The backup battery of a window cleaning robot lies on a foam pad and has to stay put at every heading, also when the robot is set down hard. This part holds it from above.

Datum: the centre of the battery's top face.
- Battery: 30 mm wide, 42 mm long and 21.5 mm high, 48 g, in thin shrink film.
- The pad is to be squeezed by 0.5 mm, which pushes the battery up with about 10 N (an estimate).
- Two posts, 5 mm across, stand 26.5 mm either side of the centre along the battery's length. Their tops are level with the datum, and each has a 1.7 mm hole, 6 mm deep.
- A circuit board lies 5 mm above the datum.
- Nothing conductive or sharp may touch the film.
- A repair counter must be able to change the battery.
- 50,000 a year.

The posts end level with the battery, so a plain flat bar is enough: screwed down, it brings the battery to the right height and sets the pad's squeeze by itself.

ABS doesn't conduct, and a flat moulding lies on the film with its face, not with an edge. A metal strip would need insulation.

The bar is 63 mm long, 10 mm wide and 1.8 mm thick. Even if the pad's 10 N were spread evenly over the battery's 42 mm, the bending moment would be only about 80 N mm. Divided by a section modulus of 5.4 mm³, that is 15 MPa, well under the strength of ABS. A hard drop is still to be tested.

The bar's bending takes little of the squeeze. The battery, 21.5 mm high, is far stiffer than the bar, so it doesn't bow with it but bears on it at its two ends, 5.5 mm from the screws. While the screws hold the bar's ends flat, 5 N at each place lift it there by at most 5 × 5.5³ / (3 × 2200 × 4.86) = 0.03 mm (ABS, 2200 MPa; second moment of area 4.86 mm⁴). The give of the posts adds a few hundredths, so over 0.4 mm of the 0.5 mm is left.

Two 2.6 mm holes take 2.2 mm tapping screws, which can be undone to change the battery. With heads of 1.8 mm, the whole stands 3.6 mm high and stays 1.4 mm under the board.

The part in FreeCAD (millimetres):

```python
"""Battery strap. The centre of the battery's top face lies at (-43.5, 61, 0), and the battery's length runs along y."""

import FreeCAD as App
import Part
from FreeCAD import Vector

THIN = 1.8  # wall of the inner mouldings
BATTERY_AT = (-43.5, 61)
STRAP_SCREWS = [(BATTERY_AT[0], BATTERY_AT[1] + s * 26.5) for s in (1, -1)]
SMALL_CLEAR = 2.6


def slab(outline, z0, z1):
    """A straight extrusion of an outline between two heights."""
    return outline.translated(Vector(0, 0, z0)).extrude(Vector(0, 0, z1 - z0))


def pins(spots, d, z0, z1):
    """Plain cylinders, for holes."""
    return [Part.makeCylinder(d / 2, abs(z1 - z0), Vector(x, y, min(z0, z1))) for x, y in spots]


def ear(spot, root, width):
    """Outline of a lug that runs from root to its screw at spot."""
    spot, root = Vector(*spot, 0), Vector(*root, 0)
    way = (spot - root).normalize() * (width / 2)
    side = Vector(-way.y, way.x, 0)
    return Part.Face(Part.Wire([
        Part.LineSegment(root - side, spot - side).toShape(),
        Part.Arc(spot - side, spot + way, spot + side).toShape(),
        Part.LineSegment(spot + side, root + side).toShape(),
        Part.Arc(root + side, root - way, root - side).toShape(),
    ]))


strap = slab(ear(*STRAP_SCREWS, 10), 0, THIN)
strap = strap.cut(pins(STRAP_SCREWS, SMALL_CLEAR, 0, THIN))

result = strap
Part.show(result)
```
